- Rotating output of a digging arm's joint; 4 a year.
- Sizes in mm along the axis, from the flange's face on the next link's side:
  - −10: the next link's bracket, six M4 on a 28 circle, a 3 dowel 18 from the axis and a 20 pilot bore;
  - −9 to −0.5: a cable capsule with a 44.1 bore;
  - from 7.5 on: the housing, bore 47, with a rib from 21 to 37 that keeps the bearings' outer rings apart;
  - 9.5 to 13.5: a lip seal for a 39 shaft;
  - 14 to 21 and 37 to 44: angular contact bearings 35 × 47 × 7, 25°, clamped by an M34 × 1 ring nut 5 high;
  - 49: encoder ring, bore 27.25;
  - 55: the reducer's cup, 11 bore, six M5 on a 19 circle;
  - 54 to 58: a 9 × 4 bearing for the input shaft.
- A 3 × 2 magnet near the rim trips switches outside.
- Load: 68 N m peak torque; 68 N m tilt from the next joint's peak.
- −150 °C at night.

Bearings, seal, encoder and reducer all have to run true to one axis, so this is one turned piece with every seat cut in the same set-up. 7075 keeps it light and holds the threads.

The diameters step down from a 54 mm flange through 39, 35 and M34 to a 27.2 mm boss, so seal, bearings, nut, encoder and reducer all go on from one end. The lower bearing stops against the 39 mm seal land, and the nut draws the pair together. Their middles are 23 mm apart, but clamped this way, with a mean diameter of 41 mm, their contact lines meet the axis 23 + 41 × tan 25° = 42 mm apart. So they meet the tilt with 68 / 0.042 = 1.6 kN each.

At the top a pilot of 10.98 mm centres the reducer's cup outside and holds the small bearing inside. Six M5 screws on so small a circle take 68 / 0.0095 / 6 = 1.2 kN each.

The 20 mm bore saves weight but ends 38 mm up. Further on it would break into the M5 threads, which lie only 9.5 mm from the axis. The magnet sits in a blind hole in the flange's rim.

The part in FreeCAD (millimetres):

```python
"""Output hub."""

import math
import FreeCAD as App
import Part
from FreeCAD import Vector

PITCH = {2: 0.4, 2.5: 0.45, 3: 0.5, 4: 0.7, 5: 0.8, 6: 1.0, 8: 1.25, 10: 1.5, 12: 1.75, 16: 2.0}
HUB_FLANGE_D, HUB_FLANGE, HUB_BORE, HUB_PCD, HUB_TOP, SEAL_D = 54, 7, 20, 28, 55, 39
HUB_HOLLOW = 38
NOSE_D, NOSE = 44, 10  # the hub reaches out through a twist capsule, and the next link's bracket stands on it
BEARING, BEARING_Z, NUT_THREAD, NUT_H = (35, 47, 7), (14, 37), 34, 5
CUP_BOSS = 27.2
CUP_BORE = 11
CUP_PCD = 19
SEAT_FIT = 0.01  # a bearing's seat is so much under its outer ring


def sin(degrees):
    return math.sin(math.radians(degrees))


def cos(degrees):
    return math.cos(math.radians(degrees))


def tan(degrees):
    return math.tan(math.radians(degrees))


def polar(r, degrees):
    return r * cos(degrees), r * sin(degrees)


def ring_of(d, count, first=0):
    return [polar(d / 2, first + 360 * k / count) for k in range(count)]


def turned(points):
    """A round piece about the z axis, from the corners (radius, z) of its half section."""
    corners = [Vector(r, 0, z) for r, z in points]
    face = Part.Face(Part.makePolygon(corners + corners[:1]))
    return face.revolve(Vector(0, 0, 0), Vector(0, 0, 1), 360)


def section(points, edge=0.5):
    """Half section (radius, z) of a round piece, anticlockwise; its square outside corners are chamfered by edge."""
    path = []
    for before, p, after in zip(points[-1:] + points[:-1], points, points[1:] + points[:1]):
        here = Vector(p[0], p[1], 0)
        a, b = Vector(before[0], before[1], 0) - here, Vector(after[0], after[1], 0) - here
        square = p[0] > 0 and abs(a.dot(b)) < 1e-6 and b.cross(a).z > 0
        if square and min(a.Length, b.Length) > 2.4 * edge:
            for way in (a, b):
                corner = here + way * (edge / way.Length)
                path.append((corner.x, corner.y))
        else:
            path.append(p)
    return path


def steps(*rows):
    """Corners of a stepped diameter, from rows (diameter, from z, to z)."""
    return [(d / 2, z) for d, *ends in rows for z in ends]


def drilled(d, depth):
    """A blind hole down from z = 0, with the drill's point; the tool stands 1 mm proud."""
    return turned([(0, 1), (0, -depth - d / 2 / tan(59)), (d / 2, -depth), (d / 2, 1)])


def tapped(d, depth):
    """A blind tapped hole down from z = 0, drilled two pitches deeper."""
    core, end = (d - PITCH[d]) / 2, depth + 2 * PITCH[d]
    return turned([(0, 0), (0, -end - core / tan(70)), (core, -end), (core, -depth), (d / 2, -depth), (d / 2, 0)])


def facing(at, way):
    """A place at a point, with its z along way."""
    return App.Placement(at, App.Rotation(Vector(0, 0, 1), way))


def sink(shape, tool, places):
    return shape.cut([tool.transformed(place.toMatrix()) for place in places])


HUB_HOLES = ring_of(HUB_PCD, 6)
CUP_HOLES = ring_of(CUP_PCD, 6)
DOWEL_AT = (0, 18)
MAGNET_PLACE = facing(Vector(-HUB_FLANGE_D / 2, 0, HUB_FLANGE / 2), Vector(-1, 0, 0))
NUT_Z = BEARING_Z[1] + BEARING[2]
TAIL_Z = HUB_TOP - 1  # the input shaft's lower bearing sits in the hub's pilot, which also centres the flexspline


def output_hub_section():
    return [*steps((NOSE_D, -NOSE, 0), (HUB_FLANGE_D, 0, HUB_FLANGE), (BEARING[1] - 0.6, HUB_FLANGE, 9), (SEAL_D, 9, BEARING_Z[0]), (BEARING[0], BEARING_Z[0], NUT_Z - 2), (NUT_THREAD - 1.4, NUT_Z - 2, NUT_Z),
                   (NUT_THREAD, NUT_Z, NUT_Z + NUT_H), (CUP_BOSS, NUT_Z + NUT_H, HUB_TOP), (CUP_BORE - 0.02, HUB_TOP, TAIL_Z + 4), (9 - SEAT_FIT, TAIL_Z + 4, TAIL_Z), (7.5, TAIL_Z, TAIL_Z - 1.5)),
            (0, TAIL_Z - 1.5), (0, HUB_HOLLOW), *steps((HUB_BORE, HUB_HOLLOW, -NOSE))]


upside_down = App.Rotation(Vector(1, 0, 0), 180)

hub = turned(section(output_hub_section(), 0.3))  # M34 x 1 for the nut
hub = sink(hub, tapped(4, 10), [App.Placement(Vector(x, y, -NOSE), upside_down) for x, y in HUB_HOLES])
hub = sink(hub, tapped(5, 9), [App.Placement(Vector(x, y, HUB_TOP), App.Rotation()) for x, y in CUP_HOLES])
hub = sink(hub, drilled(3, 5.5), [App.Placement(Vector(*DOWEL_AT, -NOSE), upside_down)])
hub = sink(hub, drilled(3.1, 2), [MAGNET_PLACE])

result = hub.removeSplitter()
Part.show(result)
```
